- A spray hose and a motor lead enter the sawn inner end of a drone's arm. This part keeps them off the metal edge.
- The arm is a tube of 22.2 mm outside diameter with a 0.9 mm wall.
- Where they enter, the 6 mm hose is centred 2 mm below the tube's axis and the 3.6 mm lead 6.3 mm above it.
- A bolted saddle grips the outside of the tube from near its end, so nothing may stand out beyond the tube's diameter.
- Constant vibration; some spray mist. No load beyond the rub of hose and lead.
- 200 a year.

The lead decides the bore: its far side lies 6.3 + 1.8 = 8.1 mm from the axis. A 17.2 mm bore leaves it 0.5 mm.

Around that go a 1.3 mm wall and 0.3 mm of radial room for glue inside the tube's 20.4 mm bore. The sleeve reaches 5 mm in, with a 0.4 mm chamfer to start it. A 1.6 mm flange bears on the cut end. The room for glue lets it sit 0.3 mm off centre, and a flange flush with the tube's outside would stand out by as much, where nothing may. Its diameter is therefore 21.4 mm, not 22.2: off centre it reaches 10.7 + 0.3 = 11.0 mm from the axis, within the tube's 11.1 mm, and still covers the inner edge of the cut.

The part is printed in ASA, which stands sunlight, with the flange's face on the bed so that nothing needs support. It carries no load, and 200 a year would not repay a mould. Glue holds it, because vibration would walk a loose sleeve out.

Hose and lead would chafe on square edges, so the bore has a 0.5 mm chamfer at both ends, rubbed smooth after printing.

CAD program (build123d, mm):

```python
"""Hose bush. Keeps hose and lead off the edge of a spray arm's inner end. Its face lies on z = 0."""

from build123d import *

UP = (Align.CENTER, Align.CENTER, Align.MIN)
INCH = 25.4
TUBE_D, TUBE_WALL = 7 / 8 * INCH, 0.9
TUBE_R = TUBE_D / 2
BUSH_FLANGE, BUSH_DEEP, BUSH_WALL, BUSH_PLAY = 1.6, 5, 1.3, 0.3
BUSH_FLANGE_D, BUSH_EDGE = 21.4, 0.5  # the flange stays within the tube's outside when glued off centre

r = TUBE_R - TUBE_WALL - BUSH_PLAY
with BuildPart() as bush:
    Cylinder(BUSH_FLANGE_D / 2, BUSH_FLANGE, align=UP)
    Cylinder(r, BUSH_FLANGE + BUSH_DEEP, align=UP)
    chamfer(bush.edges().group_by(Axis.Z)[-1], 0.4)
    Hole(r - BUSH_WALL)
    chamfer(bush.edges().filter_by(GeomType.CIRCLE).sort_by(SortBy.RADIUS)[:2], BUSH_EDGE)  # both ends of the bore, rubbed smooth after printing

result = bush.part
```
